This is the drum-side half of a small gearbox frame; it holds shafts, motor and speed sensor. Datum: axle centre in the mid plane, X to the motor, Y to the drum, Z up, in mm.

- Axle: 4 mm, turning at X 0, Z 0; its thrust ring ends at Y 7.9. Bearing load up to 32 N.
- Two fixed 2 mm pins end at (12, 5.5, 3.5) and (20.19, 8.9, −4.5). Their gears start at Y −1.2 and 1.5.
- Motor: 23.8 mm can without screw holes, axis Z 3.5, front X 32, held jointly with the other half.
- Other half: 4.2 mm sockets with screw holes, opening at Y −8.8, at X/Z −13/−8.5 (slot, 4.0 across), 29/−7.3, 24.5/14, −13/7.5.
- Sensor board: 10 × 10 × 0.8, centre X 26, Z 3.5, back Y 9.6, soldered behind, held in its seat by epoxy putty.
- Motor cradle: screw hole at (37.5, 15.2, 1.5).
- Mounting board: Z −11.5, 3 mm screw at X 15, Y 16.

Indoors; 20,000 a year.

Bearings, pin seats, motor grip and sensor seat must keep their places to each other, so they belong in one piece. I injection mould it in ABS with a 2 mm wall, which also takes thread-cutting screws.

Four posts, 19 mm long, reach across to the other half and end in 3.9 mm spigots. They are cored from outside to avoid sink marks. The pins press 6.5 and 7.2 mm deep into 1.98 mm holes, and their bosses stop 0.2 mm short of the gears.

The axle bore is 8.1 mm long. It is narrowest, at 4.15 mm, in line with the wall's inner face and widens both ways, so that two core pins can draw.

Half an end wall and half a collar close round the motor. Flats in the collar stand slightly inside the can's radius and grip it when the halves are drawn together. The board rests on a ledge 0.5 mm wide, with a pocket 1.5 mm deep behind it for the solder joints. A slotted lug takes the mounting screw.

The model, in CadQuery:

```python
"""Gear case."""

import math
import cadquery as cq

DRAFT, DEEP_DRAFT = 0.8, 0.6
PLAY = 0.2  # of moulded fits, on the diameter
RUN_PLAY = 0.15  # of moulded bores on the axle and the ground gear pins
END_PLAY = 0.2  # at each end of a gear and of the axle's stack
LEAD_IN, ROOT_R = 0.3, 0.5
MODULE = 0.5
FACE = 3
WHEEL_TEETH = 21  # one worm start
GEAR_TEETH = 36  # compound gear and output gear
WHEEL_PINION_TEETH = 9
WHEEL_PINION_SHIFT = 0.7
COMPOUND_SHIFT = -0.2
FIRST_CLOSING = 0.05  # the tooth force parts the gears again
PINION_TEETH = 14
WORM_PITCH_D = 5.5
WORM_CENTRES = (WORM_PITCH_D + MODULE * WHEEL_TEETH) / 2
FIRST_CENTRES = MODULE * ((WHEEL_PINION_TEETH + GEAR_TEETH) / 2 + WHEEL_PINION_SHIFT + COMPOUND_SHIFT) - FIRST_CLOSING
FINAL_CENTRES = MODULE * (PINION_TEETH + GEAR_TEETH) / 2
MOTOR_Z = 3.5
COMPOUND_AT = (math.sqrt(FINAL_CENTRES**2 - MOTOR_Z**2), MOTOR_Z)
WHEEL_AT = (COMPOUND_AT[0] + math.sqrt(FIRST_CENTRES**2 - WORM_CENTRES**2), MOTOR_Z - WORM_CENTRES)
WHEEL_Y = FACE / 2
COMPOUND_Y = -1.2
OUTPUT_Y = -0.7
OUTPUT_SOCKET = 2.8
GEAR_PIN_D, WHEEL_PIN_L, COMPOUND_PIN_L = 2, 20, 16
PIN_PRESS = 0.02
WALL, INSIDE = 2, 10.2
OUTSIDE = INSIDE + WALL
CORNER_R, EDGE_R = 3, 0.4
FRONT_POST_X, LOW_POST_Z, HIGH_POST_Z = -13, -8.5, 14
POSTS = [(FRONT_POST_X, LOW_POST_Z), (29, -7.3), (24.5, HIGH_POST_Z), (FRONT_POST_X, 7.5)]
FOOT_Z, TOP_Z, REAR_X = LOW_POST_Z - CORNER_R, HIGH_POST_Z + CORNER_R, 35.5
POST_D = 5.8
POST_END = -8.8
SPIGOT_D, SPIGOT_L = 3.9, 1.3  # on each post
POST_CORE_D, POST_CORE_L = 3.2, 12.2
PILOT_D = 2.2
PILOT_L = 8.8
AXLE_BOSS_D = 7.2
OUTER_BOSS_D = 7.8
OUTER_BOSS_TAPER = 4
CASE_BOSS_L = 4
PIN_BOSS_D, PIN_CORE_D, PIN_FLOOR = 5, 2.4, 1.2
PIN_LIP = 0.4
PLATE_FLOOR = 1  # of the compound pin's seat in the other half
PIN_END_GAP = 0.7  # the pins bottom in the case, and the longest that ISO 2338 allows stay clear of the floors in the other half
WHEEL_PIN_Y, COMPOUND_PIN_Y = PIN_LIP + PIN_END_GAP - OUTSIDE, PLATE_FLOOR + PIN_END_GAP - OUTSIDE
LUG_X, LUG_ROOT, LUG_TIP, LUG_L, LUG_T = 15, 12, 7.6, 7, 2.4  # one on each side
LUG_SLOT, LUG_SLOT_Y = (5.2, 3.2), 15.4  # for 3 mm screws, 32 apart
LUG_SEAT, LUG_RIB_L, LUG_RIB_H = 7.2, 5.4, 3  # a head or an ISO 7089 washer of 7 lies flat between the ribs
DIMPLE_AT, DIMPLE_D, DIMPLE_DEPTH = (9, -5.5), 2, 0.5
SEAM = 0.2  # between the halves of end wall, collar and hood; it stays open, so that the frame screws clamp the motor
COLLAR_D, COLLAR_L, HOOD_L = 26.6, 2, 6
BULGE_X, BULGE_RAMP = 31.2, 2  # the collar runs on over each wall, far enough to close it round the motor's front
CLAMP_FLATS, CLAMP_SQUEEZE = 4, 0.15  # flats in the collar centre the can and hold it against torque and thrust
EAR_Y, EAR_Z, EAR_D, EAR_L, EAR_FLARE = 15.2, 1.5, 3.8, 4, 15
EAR_PILOT_D = 1.35
CRADLE_X = REAR_X + COLLAR_L
CRADLE_TOP = 8.7
MOTOR_X = 32
MOTOR_D = 23.8
MOTOR_SEAT_D, MOTOR_SEAT_R = MOTOR_D + PLAY, 1
AXLE_D = 4
GEAR_HUB_L = 7.8
GEAR_HUB_Y = OUTPUT_Y - OUTPUT_SOCKET
CLIP_T = 0.6
CLIP_Y = GEAR_HUB_Y + GEAR_HUB_L
SPACER_L = 3
SPACER_Y = CLIP_Y + CLIP_T
BOARD_W, BOARD_T, BOARD_X, BOARD_Y = 10, 0.8, 26, 9.6  # on the ledge of its seat the sensor stands 0.8 from the marker drum
BOARD_PLAY, BOARD_LEDGE, JOINT_ROOM = 0.15, 0.5, 1.5  # a pocket behind the board takes the solder joints


def side(y):
    """The plane at that Y. Its own x and y are X and Z, and it faces the other half."""
    return cq.Workplane("XZ", origin=(0, y, 0))


def across(x):
    """The plane at that X. Its own x and y are Y and Z, and it faces the motor's rear."""
    return cq.Workplane("YZ", origin=(x, 0, 0))


def level(z):
    """The plane at that Z."""
    return cq.Workplane("XY", origin=(0, 0, z))


def beyond(hand, y):
    """All the room outside that distance from the middle, on one side."""
    return side(hand * y).rect(200, 200).extrude(-hand * 50)


def bore(start, way, d, depth, mouth=LEAD_IN, draft=0):
    """A hole with a lead-in chamfer, to be subtracted; with draft, d is its size at the far end."""
    wide = d / 2 + (depth - mouth) * math.tan(math.radians(draft))
    hole = (
        cq.Workplane("XZ")
        .polyline([(0, 0), (wide + mouth, 0), (wide, mouth), (d / 2, depth), (0, depth)])
        .close()
        .revolve(360, (0, 0, 0), (0, 1, 0))
    )
    place = cq.Location(cq.Plane(origin=start, normal=way))
    return cq.Workplane(obj=hole.val().moved(place))


def roots(part, centre, d):
    """The round edge of that size and centre, where a boss or a recess meets a face."""
    return part.edges("%CIRCLE").filter(
        lambda e: abs(2 * e.radius() - d) < 0.01 and (e.Center() - cq.Vector(*centre)).Length < 0.01
    )


def lug_slot(hand, depth):
    return level(FOOT_Z + LUG_T).center(LUG_X, hand * LUG_SLOT_Y).slot2D(*LUG_SLOT, 90).extrude(-depth)


def frame_wall(hand):
    """A side wall with its slotted foot lug: hand is 1 on the drum's side and -1 on the other."""
    wall = (
        side(hand * INSIDE)
        .polyline([POSTS[0], (REAR_X, LOW_POST_Z), (REAR_X, HIGH_POST_Z), POSTS[2], POSTS[3]])
        .close()
        .offset2D(CORNER_R)
        .extrude(-hand * WALL, taper=DRAFT)
        .faces(">Y" if hand > 0 else "<Y")
        .edges()
        .fillet(EDGE_R)
    )
    root, tip = hand * (OUTSIDE - EDGE_R), hand * (OUTSIDE + LUG_L)
    plan = (
        level(FOOT_Z - 1)
        .polyline([(LUG_X + w / 2, y) for w, y in ((-LUG_ROOT, root), (LUG_ROOT, root), (LUG_TIP, tip), (-LUG_TIP, tip))])
        .close()
        .extrude(LUG_T + LUG_RIB_H + 1)
    )
    slope = math.tan(math.radians(DRAFT))
    sole = [(root, FOOT_Z + WALL * slope), (tip, FOOT_Z + (WALL + LUG_L) * slope)]
    foot = (
        across(LUG_X)
        .polyline([*sole, (tip, FOOT_Z + LUG_T - LUG_L * slope), (root, FOOT_Z + LUG_T)])
        .close()
        .extrude(LUG_ROOT, both=True)
    )
    rib_end = hand * (OUTSIDE + LUG_RIB_L)
    ramp = (
        across(LUG_X)
        .polyline([
            (root, FOOT_Z + LUG_T / 2),
            (rib_end, FOOT_Z + LUG_T / 2),
            (rib_end, FOOT_Z + LUG_T - LUG_L * slope),
            (root, FOOT_Z + LUG_T + LUG_RIB_H),
        ])
        .close()
        .extrude(LUG_ROOT, both=True)
    )
    mouth = LUG_SEAT + 2 * LUG_L * slope
    between = (
        level(FOOT_Z - 1)
        .polyline([(LUG_X + w / 2, y) for w, y in ((-LUG_SEAT, root), (LUG_SEAT, root), (mouth, tip), (-mouth, tip))])
        .close()
        .extrude(LUG_T + LUG_RIB_H + 2)
    )
    return (
        wall.union(plan.intersect(foot))
        .union(plan.intersect(ramp).cut(between))
        .cut(lug_slot(hand, LUG_T))
    )


def motor_seat():
    seat = (
        across(MOTOR_X)
        .center(0, MOTOR_Z)
        .circle(MOTOR_SEAT_D / 2)
        .extrude(REAR_X + HOOD_L - MOTOR_X)
        .faces("<X")
        .edges()
        .fillet(MOTOR_SEAT_R)
    )
    flats = (
        across(REAR_X - WALL)
        .center(0, MOTOR_Z)
        .polarArray((MOTOR_D - CLAMP_SQUEEZE) / 2, 180 / CLAMP_FLATS, 360, CLAMP_FLATS)
        .rect(WALL, MOTOR_D / 2, centered=(False, True))
        .extrude(WALL + COLLAR_L)
    )
    return seat.cut(flats)


def frame_half(hand):
    """A side wall with its screw ear and its half of the end wall, the collar and the hood."""
    bulge = (
        level(MOTOR_Z)
        .polyline([
            (BULGE_X, 0),
            (REAR_X, 0),
            (REAR_X, COLLAR_D / 2),
            (BULGE_X + BULGE_RAMP, COLLAR_D / 2),
            (BULGE_X, OUTSIDE - PLAY / 2),
        ])
        .close()
        .revolve(360, (0, 0, 0), (1, 0, 0))
        .intersect(beyond(hand, INSIDE + WALL / 2))
    )
    end_wall = (
        side(hand * INSIDE)
        .center(REAR_X, (FOOT_Z + TOP_Z) / 2)
        .rect(2 * WALL, TOP_Z - FOOT_Z)
        .extrude(hand * INSIDE, taper=DEEP_DRAFT)
    )
    behind = across(REAR_X).rect(100, 100).extrude(10)
    # collar, which runs on as a hood above the cradle
    collar = across(REAR_X).center(0, MOTOR_Z).circle(COLLAR_D / 2).extrude(HOOD_L, taper=DRAFT)
    cradle = (
        side(0)
        .polyline([
            (CRADLE_X, FOOT_Z),
            (REAR_X + HOOD_L, FOOT_Z),
            (REAR_X + HOOD_L, CRADLE_TOP + 1.5 * PLAY),
            (CRADLE_X, CRADLE_TOP + PLAY),
        ])
        .close()
        .extrude(COLLAR_D, both=True)
    )
    half = (
        frame_wall(hand)
        .union(bulge)
        .union(end_wall)
        .cut(behind)
        .union(collar)
        .cut(cradle)
        .intersect(beyond(hand, SEAM / 2))
    )

    root, tip = hand * (INSIDE + WALL / 2), hand * (EAR_Y + EAR_D / 2)  # the ear spreads into the wall
    flare = (EAR_Y - abs(root)) * math.tan(math.radians(EAR_FLARE))
    web = (
        across(CRADLE_X)
        .polyline([
            (root, EAR_Z - EAR_D / 2 - flare),
            (hand * EAR_Y, EAR_Z - EAR_D / 2),
            (hand * EAR_Y, EAR_Z + EAR_D / 2),
            (root, EAR_Z + EAR_D / 2 + flare),
        ])
        .close()
        .extrude(-EAR_L - flare)
    )
    ear_plan = (
        level(EAR_Z)
        .polyline([(CRADLE_X, root), (CRADLE_X, tip), (CRADLE_X - EAR_L, tip), (CRADLE_X - EAR_L - flare, root)])
        .close()
        .extrude(EAR_D, both=True)
    )
    ear = (
        across(CRADLE_X)
        .center(hand * EAR_Y, EAR_Z)
        .circle(EAR_D / 2)
        .extrude(-EAR_L - flare)
        .union(web)
        .intersect(ear_plan)
    )
    return half.union(ear).cut(bore((CRADLE_X, hand * EAR_Y, EAR_Z), (-1, 0, 0), EAR_PILOT_D, EAR_L + flare, PLAY))


# screw posts
posts = side(INSIDE).pushPoints(POSTS).circle(POST_D / 2).extrude(INSIDE - POST_END, taper=DEEP_DRAFT)
spigots = (
    side(POST_END)
    .pushPoints(POSTS)
    .circle(SPIGOT_D / 2)
    .extrude(SPIGOT_L)
    .faces("<Y")
    .edges()
    .chamfer(PLAY)
)
case = frame_half(1).union(posts).union(spigots)

for at, d, y in (((0, 0), AXLE_BOSS_D, SPACER_Y + SPACER_L), (COMPOUND_AT, PIN_BOSS_D, COMPOUND_Y), (WHEEL_AT, PIN_BOSS_D, WHEEL_Y)):
    case = case.union(side(INSIDE).center(*at).circle(d / 2).extrude(INSIDE - y - END_PLAY, taper=DRAFT))
    case = roots(case, (at[0], INSIDE, at[1]), d).fillet(ROOT_R)
case = case.union(side(OUTSIDE).circle(OUTER_BOSS_D / 2).extrude(-CASE_BOSS_L, taper=OUTER_BOSS_TAPER))
case = roots(case, (0, OUTSIDE, 0), OUTER_BOSS_D).fillet(ROOT_R)
case = case.cut(side(INSIDE).center(*DIMPLE_AT).circle(DIMPLE_D / 2).extrude(-DIMPLE_DEPTH))

face, seat = BOARD_Y - BOARD_T, BOARD_W + BOARD_PLAY  # the sensor board's seat
block, pocket = 2 * (MOTOR_X - BOARD_X), BOARD_W - 2 * BOARD_LEDGE
case = (
    case.union(side(face).center(BOARD_X, MOTOR_Z).rect(block, block).extrude(face - INSIDE))
    .cut(side(face).center(BOARD_X, MOTOR_Z).rect(seat, seat).extrude(-BOARD_T))
    .cut(side(face).center(BOARD_X, MOTOR_Z).rect(pocket, pocket).extrude(-BOARD_T - JOINT_ROOM))
    .cut(side(face).center(BOARD_X, MOTOR_Z).rect(seat + 2 * PLAY, seat + 2 * PLAY).extrude(-PLAY, taper=45))
    .cut(motor_seat())
)

for x, z in POSTS:
    case = case.cut(bore((x, POST_END - SPIGOT_L, z), (0, 1, 0), PILOT_D, PILOT_L, PLAY, DEEP_DRAFT))
    case = case.cut(side(OUTSIDE).center(x, z).circle(POST_CORE_D / 2).extrude(POST_CORE_L, taper=DRAFT))
for (x, z), mouth, floor in ((COMPOUND_AT, COMPOUND_Y, COMPOUND_PIN_Y + COMPOUND_PIN_L), (WHEEL_AT, WHEEL_Y, WHEEL_PIN_Y + WHEEL_PIN_L)):
    case = case.cut(bore((x, mouth + END_PLAY, z), (0, 1, 0), GEAR_PIN_D - PIN_PRESS, floor - mouth - END_PLAY))
    # cored from outside
    case = case.cut(side(OUTSIDE).center(x, z).circle(PIN_CORE_D / 2).extrude(OUTSIDE - floor - PIN_FLOOR, taper=DRAFT))
for end in (OUTSIDE + CASE_BOSS_L, SPACER_Y + SPACER_L + END_PLAY):
    case = case.cut(bore((0, end, 0), (0, INSIDE - end, 0), AXLE_D + RUN_PLAY, abs(INSIDE - end), draft=DEEP_DRAFT))

result = case
```
